In a robot joint, a strain wave gear's cam sits on the end of the motor shaft and must run true to the gear. Please design the piece between motor and gear that carries the shaft's fixed bearing and keeps the gear's grease away from the motor.

Measure from the housing's shoulder, positive toward the gear. The housing's bore is 109.6 mm JS7. The gear's flange begins at 5 mm, and twelve M4 screws on a 102 mm circle, the first at 15°, pass through gear and plate into the housing. The bearing is 30 x 42 x 7 mm and lies from 3.3 to 10.3 mm. On its gear side the shaft has a shoulder 32.4 mm across. Inside the gear there is room up to 62 mm diameter and 18 mm depth.

The cam pushes and pulls along the shaft with up to 120 N. The joint runs warm. Quantity: 18,000 a year.

The cam runs only as true as this plate's rim and bearing seat agree, so I turn both in one chucking, from 6061 bar. The rim is 109.64 mm in a 109.6 mm bore. The rim is held to js7, so in the JS7 bore it is 0.005 to 0.075 mm tight. This light press centres the plate without relying on the screws, which have 4.5 mm holes.

The plate is 5 mm thick, as the gap to the gear asks. The bearing needs more depth, so a hub 49 mm across reaches into the gear's hollow, to 12.8 mm. That leaves over 5 mm of the room free.

The thrust changes direction, so the bearing's outer ring is held both ways: by a lip 2.5 mm thick on the gear side, and by a snap ring in a 43.2 mm groove on the motor side. The seat is drawn only 0.005 mm tight and held to K7, because a harder press would use up the bearing's clearance. Within the tolerances a ring may start up to 0.018 mm loose, and the aluminium loosens it further as it warms. Lip and snap ring then still hold it along the shaft, but the cam can run off centre by half the play. So a press alone doesn't surely keep the cam true, and the ring must also be bonded into its seat with retaining compound. Cured cold, that fills the play and holds the ring as the joint warms, so the play puts the cam 0.009 mm off centre at most. Apart from the screw holes, the plate's only opening is the one for bearing and shaft, so with a sealed bearing it shuts the grease in.

CAD program (FreeCAD, mm):

```python
"""Large gear plate. The housing's shoulder is at z = -18, and the gear lies toward -z."""

import FreeCAD as App
import Part
from FreeCAD import Vector
from math import cos, hypot, radians, sin

CLEAR = {2: 2.4, 3: 3.4, 4: 4.5, 5: 5.5, 6: 6.6, 8: 9}
TIGHT = 0.02
LEAD = 0.4  # lead-in chamfer
GEAR_SEAT = -18  # shoulder under the gear plate
SNAP_LAND, SNAP_PLAY = 1.8, 0.05  # of the snap ring over the fixed bearing's outer ring

# size 25 strain wave gear with its crossed roller bearing
gear_r, plate_t = 55, 5
bolt, gear_bolts, gear_bolt_r, gear_bolt_start = 4, 12, 51, 15
# motor and shaft
front_bearing = (30, 42, 7)
collar_r = 19
# the fixed bearing's outer ring: its light press, which in a JS7 band makes a K7 seat, and its snap ring's groove diameter, thickness and width
bearing_press, snap = 0.005, (43.2, 1.5, 2.3)

gear_back = GEAR_SEAT - plate_t
plate_r = gear_r - 0.2
snap_z = GEAR_SEAT - SNAP_LAND - snap[1]
front_bearing_z = snap_z - front_bearing[2]


def polar(r, angles):
    return [(r * cos(radians(a)), r * sin(radians(a))) for a in angles]


def spaced(count, start=0):
    return [start + 360 * k / count for k in range(count)]


def circle_of(r, angles, z):
    return [Vector(x, y, z) for x, y in polar(r, angles)]


def chamfered(profile):
    """The corners (r, z) of a half section; a third number breaks that corner."""
    points = []
    for k, (r, z, *broken) in enumerate(profile):
        if not broken:
            points.append((r, z))
            continue
        for other in (profile[k - 1], profile[(k + 1) % len(profile)]):
            share = broken[0] / hypot(other[0] - r, other[1] - z)
            points.append((r + (other[0] - r) * share, z + (other[1] - z) * share))
    return points


def section(profile):
    """A half section as a face; its marked corners are chamfered."""
    points = [Vector(r, 0, z) for r, z in chamfered(profile)]
    return Part.Face(Part.makePolygon(points + points[:1]))


def ring(inner, outer, z0, z1):
    return [(inner, z0), (outer, z0), (outer, z1), (inner, z1)]


def holes(places, d, depth):
    """Holes that run down from each place."""
    return [Part.makeCylinder(d / 2, depth, place, Vector(0, 0, -1)) for place in places]


def snap_groove():
    return ring((front_bearing[1] - bearing_press) / 2, snap[0] / 2, snap_z + snap[1] + SNAP_PLAY, snap_z - SNAP_PLAY)


def gear_plate_profile():
    seat, lip, nose, rim = snap_groove()[0][0], collar_r + 0.4, front_bearing_z - 2.5, plate_r + TIGHT
    return [(lip, nose, 0.3), (seat + 3.5, nose, LEAD), (seat + 3.5, gear_back), (rim, gear_back, 0.3), (rim, GEAR_SEAT, 0.5),
            (seat, GEAR_SEAT, LEAD), *snap_groove(), (seat, front_bearing_z), (lip, front_bearing_z)]


def gear_bolt_places(z):
    return circle_of(gear_bolt_r, spaced(gear_bolts, gear_bolt_start), z)


body = section(gear_plate_profile()).revolve(Vector(0, 0, 0), Vector(0, 0, 1), 360)
body = body.cut(holes(gear_bolt_places(GEAR_SEAT), CLEAR[bolt], plate_t))

result = body
Part.show(result)
```
